Between the fingers of a robotic hand, a visible plate closes the top of the palm against dust and takes light knocks; 2,000 are needed a year. Its datum is the line of the knuckle axes (x to the thumb, y to the palm, z to the fingertips): fingers stand at x = 27, 6, −15 and −36, splayed 2, 0, −4 and −6°, and each sends down a tab 15 mm wide from y = −3 to 0, a neck 6 mm wide out to y = 7.5, and a moving link 2 mm thick out to y = 15. The link's slider, 7 mm wide and reaching y = 13.2, passes through the plate when the finger is fitted. A curling finger, about 14 mm wide, brings a nose of 3 mm radius, 15 mm from its axis, to 39° below the horizontal on the palm side; the frame's face is at y = 0, with M2 screws from behind at x = −24 and 16.1, z = −19.5, and the covers' outline at the plate spans x −44.8 to 38.8 and y −8.4 to 22, with a 1.5 mm wall round the palm side.

The plate is thin, curved and in full view, with four shaped windows, so I die-cast it in zinc and chrome it. It is 1.2 mm thick.

A level plate would be struck: the curled nose reaches 15 × sin 39° + 3 = 12.4 mm below the knuckle line. The plate therefore lies 2.2 mm below that line at y = −7.5, by its back edge, and falls 33° toward the palm. Between the fingers it rises in 1.3 mm waves.

Each window is 15.8 mm wide round the tab and 7.8 mm round neck and link. The three splayed fingers lean one cheek toward the plate, so each gets a shallow relief that follows its curled outline with 0.5 mm to spare. The straight finger needs none.

All four windows end at y = 15.5, with corners of 2.5 mm radius at that end: link and slider pass, and a rim of about 1.3 mm or more closes each window. If they ran on to y = 17.5 with small corners, the little finger's would break out through the plate's palm-side edge in a gap about 3 mm wide, and the index finger's would just nick that edge. Outside the little finger this would leave a tongue 4 mm wide and 15 mm long, held only by a strip 0.9 mm wide beside the tab. A knock of 10 N, 10 mm from that strip, would ask 10 × 10 / (0.9 × 1.2² / 6) = 460 MPa of it, and zinc yields at about 220. With the rim to prop the far end, the same knock bends the strip with 10 × 5 × (15² − 5²) / (2 × 15²) = 22 N mm, which asks about 100 MPa.

Two lugs, 3.8 × 5 mm with 1° of draft, reach down in front of the frame's face and are tapped M2, so no screw shows.

CAD program (CadQuery, mm):

```python
"""Knuckle plate. The line of the knuckle axes, the brief's datum, lies at y = -11, z = 114.5 here; the axes point the same way."""

import math
import cadquery as cq

COLLAR_Z = 27.5
SEAM_Y, WALL = -7, 1.5
PALM = [(COLLAR_Z, -31, 31, -25.3, 25.2, SEAM_Y, 2.1, 2.4, 0), (36, -35.5, 34.7, -25.3, 24, SEAM_Y, 2.6, 2.5, 0), (48, -38.7, 37.2, -24.7, 20.5, SEAM_Y, 3.2, 2.8, 0),
        (65, -41.8, 38.6, -23.7, 11.5, SEAM_Y, 3.8, 3.3, 0), (85, -44.2, 39.3, -22, 11, SEAM_Y, 4.6, 3.5, 0.6), (100, -44.8, 39, -20.3, 11, SEAM_Y, 5, 3.5, 1.2),
        (116, -44.8, 38.4, -18.3, 11, SEAM_Y, 5, 3.5, 1.4)]
COVER_GAP = (0.1, 0.15)  # from the covers to the wrist's collar below them, and to this plate
PLATE_EDGE, PLATE_SLOPE, PLATE_T = (-18.5, 112.3), 33, 1.2  # the knuckle plate falls toward the palm
SCALLOP = 1.3  # and rises between the fingers
FRAME_Y, FRAME_T = -11, 3
PLATE_SCREWS = ((-24, 95), (16.1, 95))
PLATE_LUG_W, PLATE_LUG_T = 3.8, 5
CHEEK_GAP = 0.5  # between the knuckle plate and a curled finger, both as cast
KNUCKLE_Z = 114.5
FINGERS = {"index": (27, 2, 29, 47, 29, 78), "middle": (6, 0, 36, 47, 36, 78), "ring": (-15, -4, 29, 47, 29, 75), "little": (-36, -6, 25, 33, 25, 76)}
HUB_R = 4.5
CRANK_NOSE_R = 3
CRANK = (15, 39)  # pull pin from the knuckle: radius, degrees above the palm's normal
FORK_W = 6
DRAFT = 1
DRIVE_W = 15
TAPER = math.tan(math.radians(DRAFT))


def polar(radius, degrees, centre=(0, 0)):
    return centre[0] + radius * math.cos(math.radians(degrees)), centre[1] + radius * math.sin(math.radians(degrees))


def belt(workplane, a, b):
    """The outline that runs anticlockwise round two circles (u, v, radius)."""
    way = math.degrees(math.atan2(b[1] - a[1], b[0] - a[0]))
    turn = math.degrees(math.acos((a[2] - b[2]) / math.dist(a[:2], b[:2])))
    return (
        workplane.moveTo(*polar(a[2], way - turn, a))
        .lineTo(*polar(b[2], way - turn, b))
        .threePointArc(polar(b[2], way, b), polar(b[2], way + turn, b))
        .lineTo(*polar(a[2], way + turn, a))
        .threePointArc(polar(a[2], way + 180, a), polar(a[2], way - turn, a))
        .close()
    )


def ridges(x):
    """From -0.5 between the fingers to 0.5 behind each knuckle."""
    first, pitch = FINGERS["index"][0], FINGERS["index"][0] - FINGERS["middle"][0]
    return 0.5 * math.cos(2 * math.pi * (min(max(x, first - 3 * pitch), first) - first) / pitch)


def section(z, x0, x1, y0, y1, mid, back, palm, ridge=0, side=0, spans=32):
    """A rounded section at z: x0 to x1 wide at y = mid, y0 to y1 deep; back and palm: 2 an ellipse, 5 nearly square. side keeps the palm's half."""
    x, half, edges = (x0 + x1) / 2, (x1 - x0) / 2, []
    for deep, power, wave in ((y1 - mid, palm, 0), (y0 - mid, back, ridge)):
        lean, fine = 1.5 * TAPER * abs(deep), []
        for k in range(401):
            turn = k * math.pi / 400
            rise = math.sin(turn) ** (2 / power) if 0 < k < 400 else 0
            across = x + (half - lean * rise) * math.copysign(abs(math.cos(turn)) ** (2 / power), math.cos(turn))
            fine.append(cq.Vector(across, mid + (deep - wave * ridges(across)) * rise, z))
        run = [0]
        for a, b in zip(fine, fine[1:]):
            run.append(run[-1] + (b - a).Length)
        points = [fine[0]]
        for k in range(1, spans):
            s = run[-1] * k / spans
            i = sum(r <= s for r in run) - 1
            points.append(fine[i] + (fine[i + 1] - fine[i]) * ((s - run[i]) / (run[i + 1] - run[i])))
        points.append(fine[-1])
        ways = [cq.Vector(-lean, way * deep, 0).normalized() * (run[-1] / spans) for way in (1, -1)]
        edges.append(cq.Edge.makeSpline(points, tangents=ways, parameters=list(range(spans + 1)), scale=False))
    if side:
        edges[1] = cq.Edge.makeLine(cq.Vector(x0, mid, z), cq.Vector(x1, mid, z))
    return cq.Wire.assembleEdges(edges)


def evenly(rows, count):
    """Rows at even steps, on curves that pass through the given ones without overshoot."""
    steps = [math.hypot(b[0] - a[0], max(abs(v - u) for u, v in zip(a[1:5], b[1:5]))) for a, b in zip(rows, rows[1:])]
    rates = [[(v - u) / h for u, v in zip(a, b)] for a, b, h in zip(rows, rows[1:], steps)]
    slopes = [rates[0], *([2 * p * q / (p + q) if p * q > 0 else 0 for p, q in zip(a, b)] for a, b in zip(rates, rates[1:])), rates[-1]]
    for i in range(count):
        s, k = i * sum(steps) / (count - 1), 0
        while k < len(steps) - 1 and s > steps[k]:
            s, k = s - steps[k], k + 1
        t, h = s / steps[k], steps[k]
        yield [(1 + 2 * t) * (1 - t) ** 2 * a + t * (1 - t) ** 2 * h * p + t * t * (3 - 2 * t) * b + t * t * (t - 1) * h * q
               for a, b, p, q in zip(rows[k], rows[k + 1], slopes[k], slopes[k + 1])]


def sections(rows, wall=0, side=0, count=16):
    """Sections for a smooth loft through rows; with wall, for the room inside it, which runs past its ends and its seam."""
    rows, inner = list(evenly(rows, count)), []
    for k, row in enumerate(rows):
        a, b = rows[max(k - 1, 0)], rows[min(k + 1, count - 1)]
        past = 0.2 * ((k == count - 1) - (k == 0)) if wall else 0
        sides = [row[i] + wall * math.hypot(1, (b[i] - a[i]) / (b[0] - a[0])) * (1 if i % 2 else -1) for i in range(1, 5)]
        inner.append(section(row[0] + past, *sides, row[5] - 0.2 * side * bool(wall), *row[6:], side=side))
    return inner


# at each knuckle: x to the palm, y along the finger, the normal along the axis
KNUCKLES = {
    name: cq.Plane(origin=(size[0], FRAME_Y, KNUCKLE_Z), xDir=(0, 1, 0), normal=(polar(1, -size[1])[0], 0, polar(1, -size[1])[1]))
    for name, size in FINGERS.items()
}


def above_plate(depth=0):
    """All that lies above the knuckle plate's scalloped face, or above a face that much lower."""
    first, pitch = FINGERS["little"][0], FINGERS["index"][0] - FINGERS["middle"][0]
    wave = [(first + k * pitch / 2, k % 2 * SCALLOP - depth) for k in range(-5, 12)]
    across = cq.Plane(origin=(0, *PLATE_EDGE), xDir=(1, 0, 0), normal=(0, *polar(1, 180 - PLATE_SLOPE)))
    return (
        cq.Workplane(across)
        .spline(wave)
        .lineTo(wave[-1][0], 90 - depth)
        .lineTo(wave[0][0], 90 - depth)
        .close()
        .extrude(110, both=True)
    )


def plate_window():
    """Way through the knuckle plate for a finger's tab and neck and for its moving link."""
    drive, fork = (DRIVE_W + 0.8) / 2, (FORK_W + 1.8) / 2
    low, step, high = -FRAME_T - 0.8, 0.4, CRANK[0] + 0.5
    outline = [(-drive, low), (drive, low), (drive, step), (fork, step), (fork, high), (-fork, high), (-fork, step), (-drive, step), (-drive, low)]
    return (
        cq.Sketch()
        .polygon(outline)
        .vertices("not >Y")
        .fillet(0.6)
        .reset()
        .vertices(">Y")
        .fillet(2.5)  # keeps a rim at the plate's palm-side edge
        .reset()
    )


def lug_outline(grown=0):
    return cq.Sketch().rect(PLATE_LUG_W + 2 * grown, PLATE_LUG_T + 2 * grown).vertices().fillet(0.5 + grown).reset()


def palm_body(wall=0, side=0):
    return cq.Workplane(obj=cq.Solid.makeLoft(sections(PALM, wall, side)))


def knuckle_plate_casting():
    # the palm shell slides on round the plate's edge
    rim = (
        cq.Workplane(origin=(0, SEAM_Y - COVER_GAP[0], PALM[4][0]))
        .box(120, 30, KNUCKLE_Z - PALM[4][0], centered=(True, False, False))
        .cut(palm_body(WALL + COVER_GAP[1], 1))
    )
    plate = above_plate(PLATE_T)
    for x, z in PLATE_SCREWS:
        lug = (
            cq.Workplane(origin=(x, FRAME_Y + PLATE_LUG_T / 2 + 0.1, z - 2.5))
            .placeSketch(lug_outline(), lug_outline(20 * TAPER).moved(cq.Location(cq.Vector(0, 0, 20))))
            .loft()
        )
        plate = plate.union(lug)
    plate = plate.cut(above_plate()).intersect(palm_body()).cut(rim)
    for name, (_, splay, *_, travel) in FINGERS.items():
        centre = KNUCKLES[name].toWorldCoords((0, -8))
        level = cq.Plane(origin=centre.toTuple(), xDir=(*polar(1, 0.6 * splay), 0), normal=(0, 0, 1))
        plate = plate.cut(cq.Workplane(level).placeSketch(plate_window()).extrude(15, both=True))
    for name, (_, splay, *_, travel) in FINGERS.items():
        if splay:  # the outer cheek of a splayed finger dips into a relief
            nose = (*polar(CRANK[0], CRANK[1] - travel), CRANK_NOSE_R + CHEEK_GAP)
            curled = belt(cq.Workplane(KNUCKLES[name]), (0, 0, HUB_R + CHEEK_GAP), nose)
            plate = plate.cut(curled.extrude(math.copysign(DRIVE_W / 2, splay)))
    return plate


result = (
    knuckle_plate_casting()
    .copyWorkplane(cq.Workplane("XZ", origin=(0, FRAME_Y, 0)))
    .pushPoints(PLATE_SCREWS)
    .hole(2, PLATE_LUG_T + 1)
)
```
